The robot's wrist fork has an oval opening in the outer side of each cheek. One hides a gear train in grease, the other a loop of cables. One cover has to fit both: 300 a year.

The cheek's rim is flat. Its outline is a rear arc of R112 and a front arc of R176, centres 453 mm apart on the long axis, joined by R1100 flanks; the rim is 28 mm wide. Ten M6 threads, 15 mm deep, lie 15 mm inside the edge, where the edge's normal points 0, ±62, ±90.4, ±100, ±112 and 180° from the front.

Behind the cover, parts stand up to 29 mm above the rim's face. The largest is a gear of 129 mm radius, 2 mm ahead of the front arc's centre and 20 mm high.

Users hang hose brackets on the outside with M6 screws. It sits far out on the arm, so weight counts. Expect knocks, dust and oil mist.

Since the outline is the same above and below its long axis, one casting fits both cheeks when turned over. A356 keeps it light, and sand casting gives the hollow oval at 300 a year with modest tooling.

The cover is 41 mm high with an 8 mm top. That leaves 33 mm inside, 4 mm more than the tallest parts need. The sides slope in toward the top, which leaves the sand easily and sheds knocks, and the gear still clears them.

The rim is about 26 mm wide, to match the cheek's. Its face is milled, so that sealant can keep the grease in. Ten counterbores put the M6 heads 12 mm above the face, sunk into the slope. An M6 x 25 screw then reaches 13 mm into the aluminium.

For brackets, two pads and a strip stand 9 mm above the top, with seven M6 threads. The extra height gives them 8 mm of thread without piercing the 8 mm wall.

CAD program (CadQuery, mm):

```python
"""Wrist cover. Its milled face is z = 0, and its top points to +z; x runs forward along the long axis, from 665 mm behind the rear arc's centre."""

import math
import cadquery as cq

STOCK = 3  # cast on where a face is machined

EGG = (665, 112), (1118, 176), 1100  # the cheeks and covers: rear circle, front circle, radius of the flanks
CHEEK_RIM = 28
COVER_HEIGHT, COVER_WALL, COVER_SEAT = 41, 8, 12
COVER_SCREWS = (0, 62, -62, 90.4, -90.4, 100, -100, 112, -112, 180)  # directions of the rim's normal at the screws
COVER_PADS, COVER_STRIP_X, COVER_STRIP_Y = [(972, 66), (972, -66)], 1168, (-30, 0, 30)


def egg_point(angle, by):
    """The point of the cheeks' outline, moved in by so much, whose normal has that direction."""
    (x1, r1), (x2, r2), flank = EGG
    x = ((flank - r1) ** 2 - (flank - r2) ** 2 + x2 ** 2 - x1 ** 2) / (2 * (x2 - x1))
    z = math.sqrt((flank - r1) ** 2 - (x - x1) ** 2)
    joints = [math.degrees(math.atan2(z, xc - x)) for xc in (x2, x1)]
    if angle is None:
        return joints
    a = abs(angle)
    (u, v), r = ((x2, 0), r2) if a <= joints[0] else ((x, -z), flank) if a < joints[1] else ((x1, 0), r1)
    u += (r - by) * math.cos(math.radians(a))
    v += (r - by) * math.sin(math.radians(a))
    return u, math.copysign(v, angle)


def egg(by=0, z=0):
    front, rear = egg_point(None, by)
    mid = (front + rear) / 2
    return (
        cq.Workplane("XY", origin=(0, 0, z))
        .moveTo(*egg_point(-front, by))
        .threePointArc(egg_point(0, by), egg_point(front, by))
        .threePointArc(egg_point(mid, by), egg_point(rear, by))
        .threePointArc(egg_point(180, by), egg_point(-rear, by))
        .threePointArc(egg_point(-mid, by), egg_point(-front, by))
        .close()
    )


def lofted(sections):
    return cq.Workplane(obj=cq.Solid.makeLoft([egg(by, z).val() for z, by in sections], True))


def pad(length, width, at):
    face = cq.Sketch().rect(length, width).vertices().fillet(4)
    return cq.Workplane("XY", origin=(*at, COVER_HEIGHT - 1)).placeSketch(face).extrude(10, taper=5)


COVER_SPOTS = [egg_point(a, 15) for a in COVER_SCREWS]

# cast body, with its bracket pads
cover = lofted([(-STOCK, 0), (14, 1), (19, 6), (COVER_HEIGHT, 48)])
for p in COVER_PADS:
    cover = cover.union(pad(40, 26, p))
cover = cover.union(pad(24, 88, (COVER_STRIP_X, 0)))

# room inside
cover = cover.cut(lofted([(-STOCK, CHEEK_RIM - 2), (14, CHEEK_RIM + 1), (COVER_HEIGHT - COVER_WALL, 47)]))

# face
cover = cover.cut(egg(-12, -STOCK - 1).extrude(STOCK + 1))

# counterbores and screws, M6
cover = cover.cut(cq.Workplane("XY", origin=(0, 0, COVER_SEAT)).pushPoints(COVER_SPOTS).circle(12 / 2).extrude(30 - COVER_SEAT))
cover = cover.cut(cq.Workplane("XY").pushPoints(COVER_SPOTS).circle(6.6 / 2).extrude(COVER_SEAT + 1))

# bracket pads: M6, 8 deep, in 5 mm holes 11 deep
tapped = (
    cq.Workplane("XZ")
    .polyline([(0, 0.01), (3, 0.01), (3, -8), (2.5, -8), (2.5, -11), (0, -12.5)])
    .close()
    .revolve(360, (0, 0, 0), (0, 1, 0))
)
for x, y in [(x + dx, y) for x, y in COVER_PADS for dx in (-10, 10)] + [(COVER_STRIP_X, y) for y in COVER_STRIP_Y]:
    cover = cover.cut(tapped.translate((x, y, COVER_HEIGHT + 9)))

result = cover
```
